- Holds a service hatch flush in the floor of a drone's parcel pod. The hatch comes off now and then with a hand tool.
- Datum: the middle of the opening, which is 150 x 114 mm with 12 mm corners.
- The pod's skin round the opening is ASA, 1.3 mm thick and flat. The part goes behind it.
- The hatch is 1.5 mm thick and 149 x 113 mm. It takes six M3 screws from outside, at 69 mm to either side lengthwise, and at -48, 0 and 48 mm across.
- Hands must still reach through the opening: leave at least 120 x 85 mm free.
- Load: the hatch weighs under 30 g; add air stream and vibration.
- Splash water from below. 100 a year.

The load is next to nothing. What the screws need is a thread that survives many openings, and 1.3 mm of plastic can't give one. I use a flat ring of 1 mm 5052-H32 with six 4.2 mm holes for self-clinching M3 nuts, pressed in from behind. The sheet is just thick enough for them, and the alloy stands splash water bare.

The ring reaches 5 mm outward behind the skin, where it is bonded, and 11.5 mm inward as a land for the hatch. Its screws lie 5.5 mm from the inner short edges, so the nuts, 6.3 mm wide, sit fully on metal. Outside it measures 160 x 124 mm, and 127 x 91 mm stay open for hands.

The hatch is 0.2 mm thicker than the skin. That is the bond line: with the ring glued 0.2 mm behind the skin, the hatch comes flush.

It is cut by laser in one pass and needs no bends.

The model, in build123d:

```python
"""Hatch ring. Bonded behind the hatch's seam; carries its nuts.
The middle of the opening lies at x = -15, y = 0; the hatch lies on z = 0, and +z points out of the pod."""

from build123d import *

CLINCH = {3: (4.2, 6.3, 1.5), 4: (5.4, 7.9, 2)}  # self-clinching nuts: hole, body, height
HATCH_X = -15
HATCH_L = 150
HATCH_W = 114
HATCH_R = 12
HATCH_SCREWS = [(HATCH_X + side * (HATCH_L / 2 - 6), y) for side in (1, -1) for y in (-48, 0, 48)]
LAND_T, LAND_OUT, LAND_IN = 1, 5, 11.5  # the ring behind its seam


def hatch_outline(grow):
    with BuildSketch() as outline:
        with Locations((HATCH_X, 0)):
            RectangleRounded(HATCH_L + 2 * grow, HATCH_W + 2 * grow, max(HATCH_R + grow, 3))
    return outline.sketch


with BuildPart() as part:
    extrude(hatch_outline(LAND_OUT), amount=-LAND_T)
    extrude(hatch_outline(-LAND_IN), amount=-LAND_T, mode=Mode.SUBTRACT)
    with Locations(*HATCH_SCREWS):
        Hole(CLINCH[3][0] / 2)

result = part.part
```
